Our outdoor substation's doors open outward to 100° and must hold there in a 10 m/s wind. Please design the stay between sill and leaf.

Measure from the hinge axis, across the doorway and into the room; heights are from the floor.
- Fixed pivot: a 12.6 mm hole in a level 3 mm tab, 300 across, 75 in, top face at 27.5.
- Leaf: a level 2 mm rail, underside at 72, with a 12.6 mm slot that lies 49 in when the leaf is shut. The stay stands 749 from the axis with the leaf shut, and 259 at 100°, where the slot stops it. Wind may push the leaf back to 91°, where a notch 12 deep catches the stay at 285. The slot ends in a 19 mm keyhole at 773.

Some floors lie 5 mm lower. Wind puts about 450 N along the stay. A knock straight upward mustn't free it. It works wet, from -45 to 40 °C. We need 720 a year.

A hand-worked link with one fixed pivot and one sliding end can be a single bent rod. With the leaf shut, the ends are 449 mm apart across and 26 mm in depth, so the legs stand 450 mm apart.

The rod is 12 mm, to turn and slide in the 12.6 mm openings. One leg is 97 mm and stands on the floor through the tab. The other hangs 45 mm through the slot and ends in an upset head, 18 x 4 mm, which passes the keyhole but not the slot. If the stay is lifted level, the head alone would do: it meets the rail while the long leg still reaches 8.5 mm below the tab. But a knock under the long leg lifts that end alone, and without a stop of its own 27.5 mm would free it, or 32.5 mm over the lower floors. So the long leg has a 3.2 mm cross hole 12 mm above its foot, for a stainless split pin 3.2 x 20 that is fitted under the tab once the stay is in place. The pin meets the tab after about 11 mm of lift, or 16 mm over the lower floors, with 13 mm of the leg still below the tab.

The long leg is the weak place: 450 N x 71 mm / 170 mm³ = 188 MPa. S355 leaves a margin of nearly two; a 14 m/s wind would double the load and begin to bend it. The cross hole lies below the tab, where the leg carries none of this. The bends have a 12 mm inside radius, so only straight rod runs in the slot. Zinc plating protects it where paint would rub off.

The model, in CadQuery:

```python
"""Door stay. One leg stands in a tab of the sill, and a split pin under the tab keeps it there. The other hangs through the leaf's rail, and its head can't pass the slot.

The origin is the long leg's foot, on the floor; x runs toward the other leg, and z up.
"""

import cadquery as cq

STAY_D = 12
STAY_L = 450
STAY_LEGS = (97, 45)
STAY_BEND = 18
STAY_HEAD = (18, 4)
STAY_PIN_HOLE = (3.2, 12)  # for the split pin: diameter, and height above the foot

(d, h), tip = STAY_HEAD, STAY_LEGS[0] - STAY_LEGS[1]

path = (
    cq.Workplane("XZ")
    .moveTo(0, 0)
    .lineTo(0, STAY_LEGS[0] - STAY_BEND)
    .tangentArcPoint((STAY_BEND, STAY_LEGS[0]), relative=False)
    .lineTo(STAY_L - STAY_BEND, STAY_LEGS[0])
    .tangentArcPoint((STAY_L, STAY_LEGS[0] - STAY_BEND), relative=False)
    .lineTo(STAY_L, tip)
)
rod = cq.Workplane("XY").circle(STAY_D / 2).sweep(path)
head = cq.Workplane("XY", origin=(STAY_L, 0, tip)).circle(d / 2).extrude(h)

pin_d, pin_z = STAY_PIN_HOLE
pin_hole = cq.Workplane("XZ", origin=(0, 0, pin_z)).circle(pin_d / 2).extrude(STAY_D, both=True)

result = rod.union(head).cut(pin_hole)
```
